Requirements for the piston of a spring-return air cylinder that swings a valve gate, 200 a year. Distances are from the end block's stop face, where it rests at home.

- Cylinder bore 58 mm, air at up to 7 bar on the stop side, stroke 29.3 mm.
- It must slide without metal contact and hold the air.
- Rack rod: 15.9 mm, shoulder 30 mm from the stop face, M10 end 16 long toward the piston.
- Return spring: 42 mm inside, 52 mm outside, its end 24 mm from the stop face; 610 N at home, 750 N at full stroke. It must stay centred.
- At home the piston's middle pushes a 5 mm valve stem, so it must be flat there. The end block has a recess of 44 mm round the stem.
- The rod is screwed in and tightened, so the piston needs a hold for a tool.

At 7 bar the piston passes on π × 29² × 0.7 = 1,850 N, little for a solid disc, so 6061 turned from bar will do. The body is 24 mm long and 57.6 mm across, 0.2 mm clear of the bore all round. That length holds two grooves: a shallow one, 6.2 mm wide, for a guide band on the spring side, and one 4.7 mm wide for an O-ring toward the air. The band carries the side load and the rubber only seals.

A 41 mm boss, 6 mm high, centres the spring from inside and gives the rod's shoulder its seat. The M10 thread starts in the boss and is 19 mm deep. It ends blind, so no air can leak along the rod. Two 4 mm holes in the crown take a pin spanner. They are 20 mm from the axis, which leaves the middle flat for the stem.

The model, in CadQuery:

```python
"""Piston. z = 0 is the spring's seat; at home the end block's stop face is at z = 24."""

import cadquery as cq

CYL_R = 29
PLUNGER_L = 24
BOSS = 6
RACK_TAP = (10, 19)
RACK_TAP_DRILL = (8.5, 22.5)

PLUNGER_PROFILE = [
    (0, -BOSS),
    (19.5, -BOSS),
    (20.5, 1 - BOSS),
    (20.5, 0),
    (CYL_R - 0.2, 0),
    (CYL_R - 0.2, PLUNGER_L - 0.5),
    (CYL_R - 0.7, PLUNGER_L),
    (0, PLUNGER_L),
]
# each groove is two radii, its middle and its width
PLUNGER_GROOVES = [(CYL_R, CYL_R - 1.5, 6, 6.2), (CYL_R, CYL_R - 3, 17.5, 4.7)]
SPANNER_HOLE = (4, 4)  # diameter and depth

piston = cq.Workplane("XZ").polyline(PLUNGER_PROFILE).close().revolve(360, (0, 0, 0), (0, 1, 0))

for r0, r1, z, width in PLUNGER_GROOVES:
    groove = cq.Workplane("XY", origin=(0, 0, z - width / 2)).circle(r0).circle(r1).extrude(width)
    piston = piston.cut(groove)

# with thread lock
piston = (
    piston.faces("<Z")
    .workplane(origin=(0, 0, -BOSS))
    .cboreHole(RACK_TAP_DRILL[0], *RACK_TAP, depth=RACK_TAP_DRILL[1])
)

piston = (
    piston.faces(">Z")
    .workplane(origin=(0, 0, PLUNGER_L))
    .pushPoints([(20, 0), (-20, 0)])
    .hole(*SPANNER_HOLE)
)

result = piston
```
